Two inductive switches must tell whether a lock piston is open, locked on a tool, or has run through with no tool. You design the shaft that they look at.

Datum: the piston's crown with the lock open; heights up. The crown has an M6 thread, 10.5 mm deep. The shaft passes an 8.2 mm hole with an O-ring for 8 mm, then stands in a tower with a 17.5 mm bore, whose floor is 11.5 mm up and whose top is 44 mm up. It goes in from above and is tightened from there.

The switches are 8 mm across, with 1.5 mm range. Their faces stand 6.5 mm from the axis, centred 19 and 35.2 mm up. The piston moves down about 16 mm when it locks a tool and 20.5 mm when there is none; then both switches must be off. Air to 7 bar below the seal, damp air above. 600 a year.

The switches should see a short target and ignore the rest. The stem is 8 mm, so it stays 2.5 mm from their faces, beyond their range. A 12 mm collar comes within 0.5 mm.

The collar is 3 mm high and lies from 33 to 36 mm. Open, it faces the upper switch. On a tool it sits at 17 to 20 mm, in front of the lower one. With no tool it drops to 12.5 to 15.5 mm, where it overlaps that switch's edge by only 0.5 mm, and it still clears the tower floor by 1 mm. A taller collar would blur the last two states.

Stainless 430 resists damp and is magnetic, which inductive switches see from further off than non-magnetic stainless. The shaft is turned and threaded from bar. A 2 mm neck under the shoulder lets it seat flat on the piston. A 1.2 mm slot in the top takes a screwdriver, and the stem's lower edge is chamfered for the O-ring.

The part in OpenSCAD (millimetres):

```openscad
// Detection shaft.

$fn = 96;

M6 = 6;
EDGE = 0.3;
SHAFT_D = 8;
SHAFT_H = 38.5;
TARGET_D = 12;
TARGET_TOP = 36;
TARGET_H = 3;
STUD_L = 9;  // the stud is set with thread lock
NECK_D = 4.5;
NECK_W = 2;
DRIVE_W = 1.2;
DRIVE_DEEP = 1.5;

SHAFT_STEM = [
    [M6 / 2 - 0.7, -STUD_L],
    [M6 / 2, 0.7 - STUD_L],
    [M6 / 2, -NECK_W],
    [NECK_D / 2, -NECK_W],
    [NECK_D / 2, 0],
    [SHAFT_D / 2 - EDGE, 0],
    [SHAFT_D / 2, 0.6],
    [SHAFT_D / 2, TARGET_TOP - TARGET_H],
    [TARGET_D / 2, TARGET_TOP - TARGET_H]
];
SHAFT_HEAD = [
    [TARGET_D / 2, TARGET_TOP],
    [SHAFT_D / 2, TARGET_TOP],
    [SHAFT_D / 2, SHAFT_H - EDGE],
    [SHAFT_D / 2 - EDGE, SHAFT_H]
];

module shaft() {
    difference() {
        rotate_extrude()
            polygon(concat([[0, -STUD_L]], SHAFT_STEM, SHAFT_HEAD, [[0, SHAFT_H]]));
        translate([0, 0, SHAFT_H])
            cube([TARGET_D, DRIVE_W, 2 * DRIVE_DEEP], center = true);
    }
}

shaft();
```
